Please design the box for a drone's downward camera. Datum: drone centre at floor level, y to the nose, z up.

- Lid above: joint at z 43.5, outline 73 x 61 mm centred at (0, 40.5), front corners cut off by 5 x 14 mm. Its pillars end at z 38 at (±31, 40) and (±28, 63), with pilots for 2.2 mm screws from below.
- Camera: 32 mm square board, underside z 41.4, centred at (-5, 33), with screw holes at (-19, 19) and (9, 47). Its lens is 14 mm across and ends at z 16.5.
- USB hub: 16.5 x 24 mm, stuck to the box's floor with transfer tape, with its socket in the rear face at (23, 10), z 39.7, shell 9.2 x 3.4 mm.
- Climate board: in open air below, top face z 28.2, with screws at (16, 14) and (31, 27). Its four-pole plug must pass inside.

Stay 12 mm off the floor. Landings reach 5 g, the contents weigh under 70 g, and the air is damp. 100 a year.

Only the lens needs depth, so the box is shallow, with its underside at z 35.5, and a turret of 31.5 mm diameter drops to z 15.5 round the lens. It leaves 15.5 mm to the floor and shields the lens, which looks out through a 15.2 mm opening from 1 mm inside.

Sintered PA12 suits the mix of thin walls and posts at 100 a year. Walls are 1.2 mm, thinning to 0.87 mm along the rounded lower edge, which can still be sintered. A landing loads them with only 0.07 x 5 x 9.81 = 3.4 N. The USB-C plug takes up to 20 N to push in or pull out, which the hub's tape passes into the floor. Over 16.5 x 22.6 mm of tape that is 0.05 MPa in shear, against some 0.3 MPa for acrylic tape under a brief load. The plug acts 3.6 mm above the middle of the floor, so it also bends it: at most 20 x 3.6 = 72 Nmm on a strip 16.5 mm wide and 1.2 mm thick, which is 18 MPa. With 1 MPa of direct stress that makes 19 MPa, against some 45 MPa for PA12. A 3 mm radius ties the turret to the floor.

Two posts hold the camera board at z 41.4. Two more reach down outside to z 28.2, so air can pass on both sides of the climate board. A 7 x 3.4 mm slot beside them passes its plug. Four seats up to z 38 meet the lid's pillars, with the screws entering from below. A slot in the rear wall lets the hub's socket sit flush, so the cable plugs in from outside.

The box is not sealed. Damp air gets in through the climate plug's slot and the 0.6 mm gap round the lens, and the pilots of the camera's screws, 6.5 mm deep in 5.9 mm of post and floor, come out underneath. Damp would corrode bare boards, so the camera board and the hub are brushed with an acrylic conformal coating before they go in. It is kept off the lens and its mount, the contacts, and the hub's underside, which the tape covers and has to grip.

The part in build123d (millimetres):

```python
"""Module housing."""

from functools import cache
from build123d import *

PLAY = 0.2
CLIMATE_PORT = (-11, -7.5)
USB_SHELL = (3, 3.4, 9.2)
BOX_W, BOX_L, BOX_R, BOX_X, BOX_Y = 73, 61, 6, 0, 40.5
FACET_W, FACET_L = 5, 14                        # its front corners are cut off
BOX_UNDER = 35.5
BOX_SEAM = 43.5
BOX_WALL = 1.2
TURRET_AT, TURRET_D, TURRET_UNDER = (-5, 33), 31.5, 15.5
BOX_SCREWS = [(BOX_X + s * x, y) for s in (-1, 1) for x, y in ((31, 40), (28, 63))]
BOX_SCREW_Z = BOX_UNDER + 0.5                   # their heads stand proud
CAMERA_Z = 41.4
CAMERA_PITCH = 28
CAMERA_SCREWS = [(TURRET_AT[0] + s * CAMERA_PITCH / 2, TURRET_AT[1] + s * CAMERA_PITCH / 2) for s in (-1, 1)]
HUB_X, HUB_PORT_Z = 23, 39.7
CLIMATE_AT = (17, 19)
CLIMATE_Z = 27.2
CLIMATE_T = 1
CLIMATE_HOLES = ((-1, -5), (14, 8))
CLIMATE_LEAD = (CLIMATE_AT[0] + CLIMATE_PORT[0], 14)
ST_FREE = 2.5
ST_PILOT = 1.7
HEAD_ROOM = 4.8
ST_DEPTH = 6.5
UP = (Align.CENTER, Align.CENTER, Align.MIN)
DOWN = (Align.CENTER, Align.CENTER, Align.MAX)


def at_height(points, z, y=0):
    return [(px, py + y, z) for px, py in points]


@cache
def rounded_outline(right, inset=0):
    """An outline from the corners of its right half, tail first, each with its radius."""
    corners = [*right, *(((-x, y), r) for (x, y), r in reversed(right) if x)]
    with BuildSketch() as outline:
        Polygon(*(p for p, _ in corners), align=None)
        for p, r in corners:
            fillet(outline.vertices().sort_by_distance((*p, 0))[0], r)
        if inset:
            offset(amount=-inset)
    return outline.sketch


def box_outline(inset=0):
    half, rear, front = BOX_W / 2, BOX_Y - BOX_L / 2, BOX_Y + BOX_L / 2
    return Pos(BOX_X, 0) * rounded_outline((((half, rear), BOX_R), ((half, front - FACET_L), BOX_R), ((half - FACET_W, front), BOX_R - 2)), inset)


floor, rear = BOX_UNDER + BOX_WALL, BOX_Y - BOX_L / 2
with BuildPart() as housing:
    extrude(Pos(0, 0, BOX_UNDER) * box_outline(), BOX_SEAM - BOX_UNDER, dir=(0, 0, 1))
    fillet(housing.faces().sort_by(Axis.Z)[0].edges(), 2)
    with Locations((*TURRET_AT, TURRET_UNDER)):
        Cylinder(TURRET_D / 2, BOX_UNDER - TURRET_UNDER, align=UP)
    rings = [e for e in housing.edges().filter_by(GeomType.CIRCLE) if abs(e.radius - TURRET_D / 2) < 0.01]
    fillet(rings, 3)
    extrude(Pos(0, 0, floor) * box_outline(BOX_WALL), BOX_SEAM - floor, dir=(0, 0, 1), mode=Mode.SUBTRACT)
    with BuildSketch(Plane((*TURRET_AT, TURRET_UNDER + BOX_WALL))):
        Circle(TURRET_D / 2 - 3)
    with BuildSketch(Plane((*TURRET_AT, TURRET_UNDER + 4))):
        Circle(TURRET_D / 2 - BOX_WALL)
    with BuildSketch(Plane((*TURRET_AT, floor))):
        Circle(TURRET_D / 2 - BOX_WALL)
    loft(ruled=True, mode=Mode.SUBTRACT)
    with Locations(*at_height(BOX_SCREWS, floor)):
        Cylinder(3.6, BOX_SCREW_Z + 2 - floor, align=UP)
    with Locations(*at_height(CAMERA_SCREWS, floor)):
        Cylinder(2.5, CAMERA_Z - floor, align=UP)
    with Locations((*CLIMATE_AT, CLIMATE_Z + CLIMATE_T)):
        with Locations(*CLIMATE_HOLES):
            Cylinder(2.5, floor - CLIMATE_Z - CLIMATE_T, align=UP)
            Cylinder(ST_PILOT / 2, ST_DEPTH, align=UP, mode=Mode.SUBTRACT)
    with Locations(*at_height(BOX_SCREWS, BOX_SCREW_Z)):
        Cylinder(ST_FREE / 2, 6, mode=Mode.SUBTRACT)
        Cylinder(HEAD_ROOM / 2, 4, align=DOWN, mode=Mode.SUBTRACT)
    with Locations(*at_height(CAMERA_SCREWS, CAMERA_Z)):
        Cylinder(ST_PILOT / 2, ST_DEPTH, align=DOWN, mode=Mode.SUBTRACT)
    with Locations((*TURRET_AT, TURRET_UNDER)):
        Cylinder(7.6, 6, mode=Mode.SUBTRACT)
    with BuildSketch(Plane((*CLIMATE_LEAD, floor))):            # passes a four-pole JST SH plug
        RectangleRounded(7, 3.4, 1)
    extrude(amount=2, both=True, mode=Mode.SUBTRACT)
    with Locations((HUB_X, rear, HUB_PORT_Z)):                  # the hub's socket comes through, flush with the outside
        Box(USB_SHELL[2] + 2 * PLAY, 4, USB_SHELL[1] + 2 * PLAY, mode=Mode.SUBTRACT)

result = housing.part
```
